A hollow wrist on a painting robot turns two corners. This gear passes the last axis's torque from one corner to the other, with hoses running through its middle.

- Datum: the first corner, on the gear's own axis. The second corner is at 120 mm.
- At each corner it meets a bevel gear of 23 teeth, module 4, whose axis is bent by 70°. Both ratios are 1:1. The mating teeth lie between 39 and 48.5 mm radius, with 3.2 mm addendum.
- One bearing, 100 x 116 x 8 mm, lies from 56 to 64 mm. Shims of 0.5 mm go on both sides of its inner race.
- The housing's bore round the gear is 110 mm.
- A fixed hose liner enters each end. Its seal needs a running bore of 74 mm, to 45 mm from each corner. Hoses need 70 mm.
- Torque is 78 Nm rated, 200 Nm at peak; it runs in grease. 400 a year.

Equal gears on axes bent by 70° have pitch cones of 55°. Both rows are cut on one piece, which saves a joint in a wall that has no room for one. At 44 mm mean radius, peak torque gives 200 / 0.044 = 4.5 kN on the teeth.

I turn it from 42CrMo4 tube, mill both rows and harden them. The piece is 70 mm long, from 25 to 95 mm.

The rows are 97 mm across at the heel, so the 100 mm bearing passes over them to its journal in the middle. A shoulder 106 mm across stops it on one side. On the other a spiral ring in a groove 1 mm deep holds it, and the shims take out the float. All this stays inside the 110 mm bore.

The bore is 70 mm in the middle and opens to 74 mm at both ends, where the liners' seals run. Those sockets are hardened with the teeth, then ground together with the journal.

The part in CadQuery (millimetres):

```python
"""Bevel idler."""

import math
import cadquery as cq

SLANT = 70
WRIST_OFFSET = 120
GRIP = 0.006

PRESSURE_ANGLE = 20
WRIST_BACKLASH, SHIM = 0.06, 0.5
WRIST_BORE_R = 35
SLIM = 8
RETAINER = (1.5, 3, 1)
IDLER_SEAT = 56
LINER_LEG = 44
LINER_SOCKET_R = 37
IDLER_R = 50

# Straight bevel with stub teeth that meshes with its like across the wrist's slant. The apex is z = 0
TEETH, TOE_R, HEEL_R, FRONT = 23, 39, 48.5, 25
MODULE = 4
ADDENDUM, DEDENDUM, CONE = 3.2, 4.2, math.radians(90 - SLANT / 2)
DISTANCE = MODULE * TEETH / 2 / math.sin(CONE)
SLOPE = math.tan(CONE + math.atan(ADDENDUM / DISTANCE))
BLANK = [(TOE_R, FRONT), (FRONT * SLOPE, FRONT), (HEEL_R, HEEL_R / SLOPE)]


def half_tooth(module, teeth, r, backlash):
    """Half the angle of an involute tooth at radius r, in radians."""
    pressure, pitch_r = math.radians(PRESSURE_ANGLE), module * teeth / 2
    roll = math.acos(min(1, pitch_r * math.cos(pressure) / r))
    return (math.pi * module / 2 - backlash) / (2 * pitch_r) + math.tan(pressure) - pressure - math.tan(roll) + roll


def flank(height, side):
    """A point of the gap on +x, on the back cone, `height` above the pitch line (Tredgold's involute)."""
    pitch = DISTANCE * math.tan(CONE)
    teeth = 2 * pitch / MODULE
    angle = math.pi / teeth - half_tooth(MODULE, teeth, pitch + height, WRIST_BACKLASH)
    rise = (pitch + height) * math.cos(angle) - pitch
    return cq.Vector(DISTANCE * math.sin(CONE) + rise * math.cos(CONE), side * (pitch + height) * math.sin(angle),
                     DISTANCE * math.cos(CONE) - rise * math.sin(CONE))


def bevel_gaps():
    """The gaps between bevel teeth, with a gap on +x."""
    heights = (-DEDENDUM, 0, ADDENDUM + 0.5)
    middle, normal = flank(0, 0), flank(0, 0).normalized()
    sides = [[p * (middle.dot(normal) / p.dot(normal)) for p in (flank(h, side) for h in heights)] for side in (1, -1)]
    sections = []
    for share in ((TOE_R - 3) / sides[0][2].x, (HEEL_R + 1) / sides[0][0].x):
        left, right = ([p * share for p in side] for side in sides)
        sections.append(cq.Wire.assembleEdges([
            cq.Edge.makeThreePointArc(*left), cq.Edge.makeLine(left[2], right[2]),
            cq.Edge.makeThreePointArc(*right[::-1]), cq.Edge.makeLine(right[0], left[0])]))
    gap = cq.Solid.makeLoft(sections, True)
    gaps = [gap.rotate(cq.Vector(0, 0, 0), cq.Vector(0, 0, 1), 360 * k / TEETH) for k in range(TEETH)]
    return cq.Workplane(obj=cq.Compound.makeCompound(gaps))


def groove(r, z0, z1):
    """A retaining ring's groove in a shaft."""
    return [(r, z0), (r - RETAINER[2], z0), (r - RETAINER[2], z1), (r, z1)]


GROOVE = RETAINER[0] + 0.1
IDLER_RING = IDLER_SEAT - SHIM - RETAINER[0]
LINER_SOCKET = [(WRIST_BORE_R, LINER_LEG + 1), (LINER_SOCKET_R, LINER_LEG + 1), (LINER_SOCKET_R, 36), (TOE_R, 33)]  # hardened and ground for a seal's lip
IDLER_PROFILE = [
    *LINER_SOCKET, *BLANK, (HEEL_R, 49), (IDLER_R + GRIP, 51), *groove(IDLER_R + GRIP, IDLER_RING, IDLER_RING + GROOVE),
    (IDLER_R + GRIP, IDLER_SEAT + SLIM + SHIM), (IDLER_R + 3, IDLER_SEAT + SLIM + SHIM), (IDLER_R + 3, 68), (HEEL_R, 70),
    *((r, WRIST_OFFSET - z) for r, z in [*LINER_SOCKET, *BLANK][::-1])]

gaps = bevel_gaps()
middle = WRIST_OFFSET / 2

result = (
    cq.Workplane("XZ")
    .polyline(IDLER_PROFILE)
    .close()
    .revolve(360, (0, 0), (0, 1))
    .cut(gaps)
    .cut(gaps.rotate((0, 0, middle), (1, 0, middle), 180))
)
```
